A satellite receiver on a drone needs a stand that lifts it to open sky and forms the lower half of its housing. We build 600 a year.

Datum: axis of the hull socket below, z up.
- Foot: a round cup, 26.3 mm bore, floor at z = 34, rim at z = 41. The floor has an 8 mm hole for the lead.
- Receiver: 56 mm across, 12 mm high, flat underneath, stuck down with tape. Its top must come level with the drone's dome, at z = 131, or slightly above.
- Cap: 80 mm across at its rim. A lap 0.85 mm thick and 1.6 mm high comes down outside your edge to z = 125.
- A 2.5 mm lead runs from the receiver down through the foot.

The receiver weighs 30 g. Expect rain, sun and downwash.

Stand and tray in one piece save a joint, and 600 a year justify a small mould. ASA stands sun and takes paint.

The stem is a tube, open at both ends for the lead, with a 1.8 mm wall. It is 26 mm across at its lower end, which leaves 0.15 mm a side for glue, and widens upward by 1° a side, so the gap narrows to 0.03 mm at the cup's rim. The stem then lets the outer half of the mould draw off downward and the core upward.

At z = 118 it opens into an 80 mm dish through a 2 mm radius. The dish's floor is at z = 119.8, which puts the receiver's top at 131.8.

The edge ends in a tongue 1.5 mm high, on the inner half of the wall. The cap's lap covers it from outside with 0.1 mm for glue, so water running down the cap passes the seam.

The tongue leans inward with the cap's flank. In an even 1.8 mm wall its inner face would be 0.6 mm a side narrower at the top than at z = 125, and would lock the core in. So the rim is filled in on the inside to 75.2 mm across at the tongue's top, and narrows downward from there by 1° a side until it meets the dish's curve. This makes the rim 2.4 mm thick just under the seam. The receiver still drops in.

The part in CadQuery (millimetres):

```python
"""Mast stem."""

import math
import cadquery as cq

DRAFT = 1
SEAM_H, SEAM_GAP = 1.5, 0.1  # stepped seam between moulded halves
FOOT_FLOOR = 34
STEM_D = 26
STEM_WALL = 1.8
DISH_Z = 118
CAP_D, CAP_FLAT_D, CAP_FLANK, CAP_SEAM_Z, CAP_TOP = 80, 54, 22, 125, 139
FILL_BORE, FILL_D, FILL_FROM = 75.2, 76.7, 122  # a ring inside the rim; its outside and its foot lie within the wall


def lower_half(shell, body, wall):
    """The shell under its seam; the inner half of the wall stands up as a tongue."""
    under = (
        cq.Workplane("XY", origin=(0, 0, CAP_SEAM_Z + SEAM_H))
        .rect(2 * CAP_D, 2 * CAP_D)
        .extrude(-200)
    )
    rebate = (
        cq.Workplane("XY", origin=(0, 0, CAP_SEAM_Z))
        .rect(2 * CAP_D, 2 * CAP_D)
        .extrude(2 * SEAM_H)
        .cut(body((wall + SEAM_GAP) / 2))
    )
    return shell.intersect(under).cut(rebate)


def mast_body(depth=0, ends=0):
    """Stem, dish and cap as one, so far under their skin; the stem's foot is longer by ends."""
    neck, dish = STEM_D / 2 + (DISH_Z - FOOT_FLOOR) * math.tan(math.radians(DRAFT)) - depth, DISH_Z + depth
    return (
        cq.Workplane("XZ")
        .moveTo(CAP_FLAT_D / 2, CAP_TOP - depth)
        .lineTo(0, CAP_TOP - depth)
        .lineTo(0, FOOT_FLOOR - ends)
        .lineTo(STEM_D / 2 - depth, FOOT_FLOOR - ends)
        .lineTo(neck, DISH_Z - 2)
        .radiusArc((neck + 2 + depth, dish), 2 + depth)
        .lineTo(CAP_D / 2 - CAP_SEAM_Z + DISH_Z, dish)
        .radiusArc((CAP_D / 2 - depth, CAP_SEAM_Z), DISH_Z + depth - CAP_SEAM_Z)
        .radiusArc((CAP_FLAT_D / 2, CAP_TOP - depth), depth - CAP_FLANK)
        .close()
        .revolve(360, (0, 0, 0), (0, 1, 0))
    )


half = lower_half(mast_body().cut(mast_body(STEM_WALL, 1)), mast_body, STEM_WALL)
tongue_top = CAP_SEAM_Z + SEAM_H
fill_foot = FILL_BORE / 2 - (tongue_top - FILL_FROM) * math.tan(math.radians(DRAFT))
# the tongue leans inward; the fill lets the core draw upward past it
fill = (
    cq.Workplane("XZ")
    .polyline([(fill_foot, FILL_FROM), (FILL_D / 2, FILL_FROM), (FILL_D / 2, tongue_top), (FILL_BORE / 2, tongue_top)])
    .close()
    .revolve(360, (0, 0, 0), (0, 1, 0))
)

result = half.union(fill)
```
